- Four of these grip the yokes of a transformer core, one on each side at top and bottom, and hang it in an oil tank. All four should be the same part.
- Datum: the core's centre. Each yoke is 350 mm long and 50 mm high; with its packing it is 57 mm thick.
- Yoke bolts: M8 in 11 mm insulating sleeves, at x = 0 and ±150 mm, 25 mm from the yoke's outer edge.
- Hanger rods: four upright M10, at x = ±238, y = ±56 mm.
- Two pins of 16 mm on the tank's floor, at x = ±200 mm on the rods' lines, steady the lower pair as the core is lowered.
- The tank is 562 mm long inside. Leads at line voltage run down 102 mm from the core's middle plane.
- Core and coils weigh about 36 kg.
- 1,200 a year.

An angle gives both faces I need: one leg lies against the yoke, the other reaches out to the rods. Stock 50 x 50 x 3 mm in S235 only has to be sawn, drilled and painted.

It is 510 mm long, so it runs 17 mm past the rods and stays 26 mm from the tank's ends. Each rod carries about 90 N, 24.5 mm out from the upright leg. Over 50 mm of the 3 mm flat leg that is 2,200 / 75 = 29 MPa. The outer leg ends 78.5 mm from the core's middle plane, about 20 mm from the taped leads, and I wouldn't make it wider.

The upright leg has three 11.5 mm holes for the sleeves. The flat leg has 11 mm holes for the rods and 18 mm holes for the pins, 1 mm clear all round. Every clamp gets the pin holes, so any piece fits any corner.

The part in CadQuery (millimetres):

```python
"""Core clamp, drawn as the lower one on the +y side.

The origin is at the middle of its length, on the face against the yoke's packing and level with the yoke's outer edge:
28.5 mm out in y and 125 mm below the core's centre.
"""

import cadquery as cq

CLEAR = {4: 4.5, 6: 6.6, 8: 9, 10: 11, 12: 13.5}
PIN_D = 16
PIN_X = 200
PIN_PLAY = 1
SLEEVE_D = 11
PHASE = 150
LIMB = 50
LAYERS = 98
LAYER_PITCH = 0.52  # with coat and burr
STACK = LAYERS * LAYER_PITCH
PRESSBOARD = 3
ANGLE = 50
ANGLE_T = 3
DECK_L = 510
ROD_X = 238
ROD_Y = 56
CLAMP_Y = STACK / 2 + PRESSBOARD


def grid(dx, dy, nx, ny):
    return [((i - (nx - 1) / 2) * dx, (j - (ny - 1) / 2) * dy) for j in range(ny) for i in range(nx)]


LIMBS = grid(PHASE, 0, 3, 1)

result = (
    cq.Workplane("YZ")
    .polyline([(0, 0), (ANGLE, 0), (ANGLE, ANGLE_T), (ANGLE_T, ANGLE_T), (ANGLE_T, ANGLE), (0, ANGLE)])
    .close()
    .extrude(DECK_L / 2, both=True)
    .copyWorkplane(cq.Workplane("XY", origin=(0, ROD_Y - CLAMP_Y, ANGLE_T)))
    .pushPoints(grid(2 * ROD_X, 0, 2, 1))
    .hole(CLEAR[10])
    .copyWorkplane(cq.Workplane("XY", origin=(0, ROD_Y - CLAMP_Y, ANGLE_T)))
    .pushPoints(grid(2 * PIN_X, 0, 2, 1))
    .hole(PIN_D + 2 * PIN_PLAY)
    .copyWorkplane(cq.Workplane("XZ", origin=(0, ANGLE_T, LIMB / 2)))
    .pushPoints(LIMBS)
    .circle(SLEEVE_D / 2 + 0.25)
    .extrude(ANGLE_T, combine="cut")
)
```
